- Links the piston of a small pneumatic clamp to the clevis of its toggle. Rollers take the side thrust, so it only pushes and pulls, with up to 295 N.
- Datum: piston's upper face, z = 0.
- Piston: blind M5 thread, 10.3 deep, downward from z = 0.
- Clevis: its foot at z = 53.5, M5 thread 9.5 long before it opens into a slot where a link swings.
- Sintered bronze bush, 8 mm bore, at z = 6.4 to 14.4 when closed; lip seal just below it. Both end up 23.7 higher on the rod when open.
- Each joint is tightened to 2 Nm with thread locker; the clevis end is done first, on the bench.
- Dry, oil-free air; a million cycles. Yearly need 1,500.

The air brings no oil to keep rust off, and a seal runs on this surface, so the rod is stainless. Grade 303 turns well. Cold-drawn bar with a yield of at least 400 MPa is specified for the sake of the threads.

Their reliefs, 3.8 wide, are the weakest section. Tightening with 2 Nm pulls about 2 kN, or 176 MPa on 11.3 mm², and with its twist about 240 MPa. The air adds 26 MPa at most.

Both ends are alike: a shoulder, a 1.5 mm relief and M5 to 9 mm. That is short enough to stay 0.5 mm out of the clevis's slot. The stem is ground to 7.96 for the 8 mm bush.

A spanner needs a grip for the clevis joint. Two flats, 7 across and 4 long, sit right under the clevis. With the clamp open they still stay 11 mm above the bush, so they never cut the seal.

The part in build123d (millimetres):

```python
"""Piston rod. Of cold-drawn bar (EN 10088-3, yield 400 MPa or more). Both ends are drawn up to their shoulders with 2 Nm and thread locker; z = 0 is the lower shoulder."""

from build123d import *

RUN = 0.04  # running play, off the shaft
LEAD_IN = 0.3
ROD_D, ROD_L, ROD_M, ROD_END, ROD_TIP, ROD_RELIEF_D, ROD_RELIEF_L = 8, 53.5, 5, 9, 0.6, 3.8, 1.5
ROD_FLATS, ROD_FLATS_L = 7, 4  # for a spanner, under the clevis, where they never reach the bush

r, m, relief, c = (ROD_D - RUN) / 2, ROD_M / 2, ROD_RELIEF_D / 2, ROD_TIP
end = [(r, -2 * LEAD_IN), (r - LEAD_IN, 0), (relief, 0), (relief, ROD_RELIEF_L), (m, ROD_RELIEF_L), (m, ROD_END - c), (m - c, ROD_END), (0, ROD_END)]
with BuildPart() as piece:
    with BuildSketch(Plane.XZ):
        Polygon(*[(x, -z) for x, z in end[::-1]], *[(x, ROD_L + z) for x, z in end], align=None)
    revolve(axis=Axis.Z)
    with BuildSketch(Plane.XY.offset(ROD_L)):
        Circle(ROD_D)
        Rectangle(ROD_FLATS, ROD_D, mode=Mode.SUBTRACT)
    extrude(amount=-ROD_FLATS_L, mode=Mode.SUBTRACT)

result = piece.part
```
